Requirements for the cover of an electronics box on an inspection boat:
- Datum: the box's centre; x across, y forward.
- The box is 206 x 144 mm outside. Its flat, machined rim surrounds an opening of 170 x 108 mm with 8 mm corners.
- The rim has twelve M3 threads: x = ±94 and ±31.3 at y = ±63, and x = ±94 at y = ±21.
- Four aerial feed-throughs with a 1/4-36 thread and an O-ring under the head stand at x = ±31, y = -44 and y = 36. They are screwed in from above and must not need a nut inside.
- Spotlight leads rest on the top, so nothing there may chafe them.
- IP67: 10 kPa from outside. It is opened for service and must seal again.
- Sun, spray and brackish water.
- 50 a year.

A flat gasket takes a set after a few openings, so I seal with a round cord in a groove, metal to metal outside it. The groove is 1.5 mm deep for a 2 mm cord, which fixes the squeeze at 25 percent however hard the screws are turned.

The lid is 5 mm 6061 aluminium, laser cut to 206 x 144 mm, then milled. Pressure of 10 kPa bends it to only about 4 MPa. The thickness pays for itself elsewhere: it holds the groove, gives the aerial threads seven turns, and stays flat between screws up to 63 mm apart.

The cord's line measures 176 x 114 mm with 11 mm corners. It runs between opening and screws, with about 3 mm of land to the screw holes, so the holes lie outside the seal and need none of their own. Countersunk heads leave the top smooth for the leads. The lid is tumbled to take off sharp edges, and anodised.

The part in CadQuery (millimetres):

```python
"""Box lid."""

import cadquery as cq

CLEAR = {3: 3.4, 4: 4.5, 5: 5.5, 6: 6.6, 8: 9}  # clearance holes by screw size
SINK = {3: 6.8, 4: 9}  # countersinks for ISO 10642
SIDES = (1, -1)
BOX_W = 206
BOX_L = 144
BOX_Y = 362
LID_T = 5
LID_SCREWS = (188, 126)
LID_SEAL = (176, 114)
LID_SEAL_R = 11
GROOVE = (2.7, 1.5)
AERIALS = (62, 80)
SMA_D = 6.35
AERIAL_Y = 358


def corners(width, length):
    return [(sx * width / 2, sy * length / 2) for sx, sy in ((-1, -1), (1, -1), (1, 1), (-1, 1))]


def rounded_plate(width, length, radius, thickness):
    """A plate with rounded corners, standing on the XY plane."""
    return cq.Workplane("XY").rect(width, length).extrude(thickness).edges("|Z").fillet(radius)


def lid_screws():
    w, l = LID_SCREWS
    return [(w * (k / 3 - 0.5), s * l / 2) for k in range(4) for s in SIDES] + [(s * w / 2, k * l / 6) for k in SIDES for s in SIDES]


def aerial_places():
    """Centres of the four aerial feed-throughs, from the box's centre."""
    return [(-x, AERIAL_Y - BOX_Y + y) for x, y in corners(*AERIALS)]


# groove for the cord
groove = rounded_plate(
    LID_SEAL[0] + GROOVE[0], LID_SEAL[1] + GROOVE[0], LID_SEAL_R + GROOVE[0] / 2, GROOVE[1]
).cut(
    rounded_plate(LID_SEAL[0] - GROOVE[0], LID_SEAL[1] - GROOVE[0], LID_SEAL_R - GROOVE[0] / 2, GROOVE[1])
)

lid = (
    rounded_plate(BOX_W, BOX_L, 2, LID_T)
    .cut(groove)
    .faces(">Z")
    .workplane(origin=(0, 0, LID_T))
    .pushPoints(lid_screws())
    .cskHole(CLEAR[3], SINK[3], 90)
    .pushPoints(aerial_places())
    .hole(SMA_D)
)

result = lid
```
